This blade swings under the fixed one and does the cutting. The datum is the pivot, x toward the handle, with the shears shut.

The fixed blade is flat underneath. Its edge runs through (-145, -0.4), (-68, -3.3) and (-23, -2.5), and its tang reaches back to x = 18 between y = -13 and 12. The pivot journal is 5.85 mm thick. A spring presses on the outer face with 40 N through a 12 mm washer. A 3.85 mm drive pin moves in a straight line along y = 17, from x = -6.5 (open) to x = 2.5 (shut), and pushes with up to 540 N.

The edges must touch with some pressure from heel to tip, and the tips must cross even though play in the drive costs a few millimetres there. The tips should open at least 45 mm. The edge lasts 50,000 cuts and takes a hand stone. Outdoor use, 100,000 a year.

Two flat blades would touch along a face, not at the edges. So this one is made with a bow of 2.7 mm at its free tip, and the spring presses it flat against the other; the edges then bear where they cross. Behind the pivot a heel of 18 mm radius rides on the fixed tang and keeps the blade from tipping away.

An ear carries the drive slot. The pin runs straight while the ear turns, so its distance from the pivot changes between 17.0 and 18.2 mm. The slot is 4.0 mm wide and 6.4 mm long, with 0.6 mm to spare at each end. The stroke swings the blade 29° and opens the tips by 67 mm.

Shut, the tip's edge lies 3.7 mm past the fixed one, which covers part of the play; setting the drive covers the rest. The blade is 1.9 mm C45, stamped, hardened to about 52 HRC, bevelled on its outer face, lacquered and then sharpened.

The model, in FreeCAD:

```python
"""Moving blade."""

from math import atan2, cos, degrees, hypot, radians, sin, sqrt, tan
import FreeCAD as App
import Part
from FreeCAD import Vector

RECESS_END = -2
NOSE_X = -31.5
ARM_R = 5
PIN_X, PIN_Y = NOSE_X + ARM_R, 17
STROKE = 9
FOOT_D = 4
BLADE_T = 1.9
PIVOT_X = -20
MOVING_EDGE = [(-15, 9.1), (-89, 9.3), (-144, 3.3)]
MOVING_BACK = [(-144, 0.5), (-92.5, -8.5), (1.5, -18.2)]
TANG_END = RECESS_END - PIVOT_X
EAR_Y, EAR_R, TIP_R, SLOT_SPARE = 23.6, 5, 1, 0.6
EAR = [(8, EAR_Y), (-4, EAR_Y), (-10, MOVING_EDGE[0][1])]
HEEL = [(TANG_END * cos(radians(angle)), TANG_END * sin(radians(angle))) for angle in (-35, 0, 15)]
BEVEL, EDGE_ANGLE, LAND = 13, 45, 0.5
EDGE_STOCK = 1  # ground off the blank's edge, with the die's roll and burr
PIVOT_D = 6


def arc_through(*points):
    return Part.Arc(*[Vector(*point) for point in points]).toShape()


def bevel(edge, z, way):
    """What is ground off along an arc for a wide bevel and a steep edge; the edge lies at z, and way is 1 if the bevel faces up."""
    arc = arc_through(*edge)
    centre, radius = arc.Curve.Center, arc.Curve.Radius
    run = LAND / (tan(radians(EDGE_ANGLE)) - tan(radians(BEVEL)))
    profile = [*[(u, u * tan(radians(EDGE_ANGLE))) for u in (-2, run)], (10, LAND + 10 * tan(radians(BEVEL))), (-2, 4)]
    heel = Vector(*max(edge))
    inward = (centre - heel).normalize()
    points = [heel + inward * u + Vector(0, 0, z + way * v) for u, v in profile]
    face = Part.Face(Part.makePolygon([*points, points[0]]))
    return face.revolve(centre, Vector(0, 0, -way), degrees((arc.Length + 3) / radius))


def blank_edge(tip, middle, heel, way):
    """The arc of a cutting edge as it is blanked; its stock lies toward way and begins a little after the heel."""
    return [(x, y + way * EDGE_STOCK) for x, y in (tip, middle, (heel[0] - 3, heel[1]))]


def moving_outline():
    """The ear's slot lets the blade pin run straight. The heel rides on the tang's end, and keeps the edges together."""
    edge = blank_edge(*MOVING_EDGE[::-1], 1)
    lean = degrees(atan2(PIN_Y, PIN_X + STROKE - PIVOT_X))
    near, far = PIN_Y - SLOT_SPARE, hypot(PIN_X - PIVOT_X, PIN_Y) + SLOT_SPARE

    start, end = Vector(*MOVING_BACK[-1]), Vector(*HEEL[0])
    chord = end - start
    sag = 2 * TANG_END - sqrt((2 * TANG_END) ** 2 - (chord.Length / 2) ** 2)
    bulge = (start + end) * 0.5 + Vector(chord.y, -chord.x, 0).normalize() * sag

    corners = [Vector(*point) for point in (HEEL[-1], *EAR, MOVING_EDGE[0], edge[2])]
    outline = Part.Wire(
        [
            arc_through(*edge[::-1]),
            Part.makeLine(Vector(*edge[0]), Vector(*MOVING_BACK[0])),
            arc_through(*MOVING_BACK),
            arc_through(start, bulge, end),
            arc_through(*HEEL),
            *[Part.makeLine(a, b) for a, b in zip(corners, corners[1:])],
        ]
    )
    blank = Part.Face(outline).extrude(Vector(0, 0, BLADE_T))
    for corners, radius in (([*EAR, MOVING_BACK[-1], HEEL[0], HEEL[-1]], EAR_R), ((edge[0], MOVING_BACK[0]), TIP_R)):
        middles = [Vector(x, y, BLADE_T / 2) for x, y in corners]
        picked = [min(blank.Edges, key=lambda e: (e.CenterOfMass - middle).Length) for middle in middles]
        blank = blank.makeFillet(radius, picked)

    pivot = Part.makeCylinder(PIVOT_D / 2, BLADE_T)
    r = FOOT_D / 2
    slot_outline = Part.Wire(
        [
            Part.makeLine(Vector(near, -r, 0), Vector(far, -r, 0)),
            arc_through((far, -r), (far + r, 0), (far, r)),
            Part.makeLine(Vector(far, r, 0), Vector(near, r, 0)),
            arc_through((near, r), (near - r, 0), (near, -r)),
        ]
    )
    slot = Part.Face(slot_outline).extrude(Vector(0, 0, BLADE_T))
    slot.rotate(Vector(0, 0, 0), Vector(0, 0, 1), lean)
    return blank.cut(pivot).cut(slot)


# Made with a bow of 2.7 mm at its free tip, toward the fixed blade, so that the edges press on each other where they cross; drawn pressed flat
result = moving_outline().cut(bevel(MOVING_EDGE, BLADE_T, -1))
Part.show(result)
```
